This rail crosses the robot's welded chassis just ahead of the rear axle. Datum: the rail's middle, x sideways.

It runs between two side rails, 20 mm square, whose inner faces are at x ±265, and lies flush with them above and below. Two more 20 mm rails, which carry the mast, meet its front at x ±45. Plates for the rear axle's stops lie on top from x 205 to 263 on both sides.

A sleeve of 14 mm diameter for the axle's pin passes through from front to back at x 0, at mid-height. Two upright threaded sleeves, 10 mm in diameter and 20 mm long, sit at x ±107 and hold the battery tray from below, about 41 N each.

The pin pushes up with 280 N. In a separate case, a push on the head loads each mast rail's end with 145 N, up or down. Indoors; 12 a year.

Square tube of 20 × 20 × 1.5 mm in S235 lies flush with its neighbours and welds to them. It is sawn to 530 mm, the gap between the side rails.

Taken as a beam on its two ends, the pin's 280 N gives 280 × 0.53 / 4 = 37 N m. At the middle, with the pin hole cut from both upright walls, that is about 70 MPa. The hole lies at mid-height, where it costs the least bending strength. The mast's case is milder: 145 N × 0.22 m = 32 N m.

Every sleeve hole is 0.2 mm larger than its sleeve. The two tray holes go through top and bottom and are countersunk to 12.2 mm, so the weld sits in the bevel and can be dressed flush for the tray below.

CAD program (build123d, mm):

```python
"""Cross rail."""

from build123d import *

RAIL, RAIL_WALL, RAIL_R = 20, 1.5, 2.5
CRUSH_D = {6: 10, 8: 12}
CRUSH_PLAY = 0.2
WELD_CHAMFER = 1
SIDE_X, END_Y, CROSS_Y, AXLE_Y = 275, 275, 175, -200
DRIVE_RAIL_Y = 2 * AXLE_Y + END_Y
DRIVE_SCREW_X = 180
DRIVE_SCREW_Y = 60
PIVOT_SLEEVE_D = 14
TRAY_BOLT_X = 107
MAST_BOLT_XY = 45
UP = (0, 0, 1)
BACK = (0, 1, 0)


def at(x, y, z, way=UP):
    """A place whose z axis points the given way: a screw's head looks that way."""
    return Location(Plane((x, y, z), z_dir=way))


def square_tube(size, wall, corner):
    with BuildSketch() as section:
        RectangleRounded(size, size, corner)
        RectangleRounded(size - 2 * wall, size - 2 * wall, corner - wall, mode=Mode.SUBTRACT)
    return section.sketch


def pairs(thread, *distances):
    return [(side * x, thread) for x in distances for side in (-1, 1)]


ACROSS_L, MAST_RAIL_Y = 2 * SIDE_X - RAIL, (CROSS_Y + DRIVE_RAIL_Y) / 2
RAILS = {
    "side": (2 * END_Y + RAIL, [(AXLE_Y + y, thread) for y, thread in pairs(6, DRIVE_SCREW_Y)]),
    "drive": (ACROSS_L, pairs(6, DRIVE_SCREW_X)),
    "cross": (ACROSS_L, pairs(6, TRAY_BOLT_X)),
    "end": (ACROSS_L, pairs(6, TRAY_BOLT_X)),
    "mast": (CROSS_Y - DRIVE_RAIL_Y - RAIL, [(y - MAST_RAIL_Y, thread) for y, thread in pairs(8, MAST_BOLT_XY)]),
}
RAIL_HOLE = {thread: d + CRUSH_PLAY for thread, d in CRUSH_D.items()}
PIVOT_SLEEVE_HOLE = PIVOT_SLEEVE_D + CRUSH_PLAY


def rail(kind):
    length, holes = RAILS[kind]
    with BuildPart() as bar:
        with BuildSketch(Plane.YZ):
            add(square_tube(RAIL, RAIL_WALL, RAIL_R))
        extrude(amount=length / 2, both=True)
        for x, thread in holes:
            with Locations((x, 0)):
                Hole(RAIL_HOLE[thread] / 2)
            with Locations(*[at(x, 0, up * RAIL / 2, (0, 0, up)) for up in (-1, 1)]):
                CounterSinkHole(RAIL_HOLE[thread] / 2, RAIL_HOLE[thread] / 2 + WELD_CHAMFER, RAIL_WALL, 90)
    return bar.part


with BuildPart() as bar:
    add(rail("cross"))
    with Locations(at(0, 0, 0, BACK)):
        Hole(PIVOT_SLEEVE_HOLE / 2)

result = bar.part
```
